Opposite its driven side, a servo's U-bracket needs a free-turning support that it can bolt to, with four M3 screws on a 14 mm circle and its inner face 5.25 mm from the case. The support turns with a plastic bush on a 6 mm stub; the bush is 7.9 mm across with a flange 9.1 mm wide and 0.8 mm thick at its outer end, which must lie 0.3 mm below the bracket's face so that the assembly can float that far against a washer on the stub's end. The bush's inner end stands 0.3 mm from the case and stops the float that way. A blocked arm loads it with 36 N across the axis; 60,000 a year for indoor use.

The screw circle sets the size: at 20 mm across, the disc keeps 1.5 mm of metal outside the M3 threads. It is turned from 6061-T6 and anodised, since its 2.3 mm flange must hold M3 threads that a plastic disc would hold poorly.

The bush presses into a 7.8 mm bore, 0.1 mm tight. A recess 9.3 mm wide and 1.1 mm deep takes its flange and leaves the 0.3 mm of float above it. A bevel at the bore's edge leads the bush in.

A 10 mm hub extends the bore toward the case and stops 0.4 mm short of it, which is more than the float, so the metal never rubs. This gives the bush 3.55 mm of straight bore to sit in, against tilting. The four tapped holes lie just outside the hub and keep 0.85 mm of metal to the recess.

The part in CadQuery (millimetres):

```python
"""Idler disc, drawn in its place on the servo.

z runs along the axis toward the driven side; the case's face is at z = -27.9, the bracket's inner face at z = -33.15.
"""

import cadquery as cq

BODY_H = 17.2
REAR_H = 10.7
REAR_SEAM = -BODY_H
REAR_FACE = REAR_SEAM - REAR_H
M3 = 3
DISC_D, DISC_T, DISC_PCD = 20, 2.3, 14  # the M3 threads are only this long, and the screws' tips stand out
DRIVE_FACE = 19.35
LONG_SPAN = 52.5
IDLER_FACE = DRIVE_FACE - LONG_SPAN
IDLER_HUB_D, IDLER_BORE, IDLER_RECESS_D = 10, 7.8, 9.3
IDLER_FLANGE_T = 0.8
IDLER_FLOAT = 0.3  # each way, for the scatter of the long bracket's span
IDLER_RECESS, IDLER_HUB_END = IDLER_FACE + IDLER_FLOAT + IDLER_FLANGE_T, REAR_FACE - 0.4


def turned(points):
    """A turned piece from its section's (diameter, z) points."""
    return cq.Workplane("XZ").polyline([(d / 2, z) for d, z in points]).close().revolve(360, (0, 0), (0, 1))


under, hub_end, recess, c = IDLER_FACE + DISC_T, IDLER_HUB_END, IDLER_RECESS, 0.2
disc = turned([(IDLER_BORE, hub_end), (IDLER_HUB_D - 2 * c, hub_end), (IDLER_HUB_D, hub_end - c), (IDLER_HUB_D, under),
               (DISC_D - 2 * c, under), (DISC_D, under - c), (DISC_D, IDLER_FACE + c), (DISC_D - 2 * c, IDLER_FACE),
               (IDLER_RECESS_D, IDLER_FACE), (IDLER_RECESS_D, recess), (IDLER_BORE + 2 * c, recess), (IDLER_BORE, recess + c)])
holes = (
    cq.Workplane("XY", origin=(0, 0, IDLER_FACE))
    .polarArray(DISC_PCD / 2, 0, 360, 4)
    .circle(M3 / 2)
    .extrude(DISC_T)
)

result = disc.cut(holes)
```
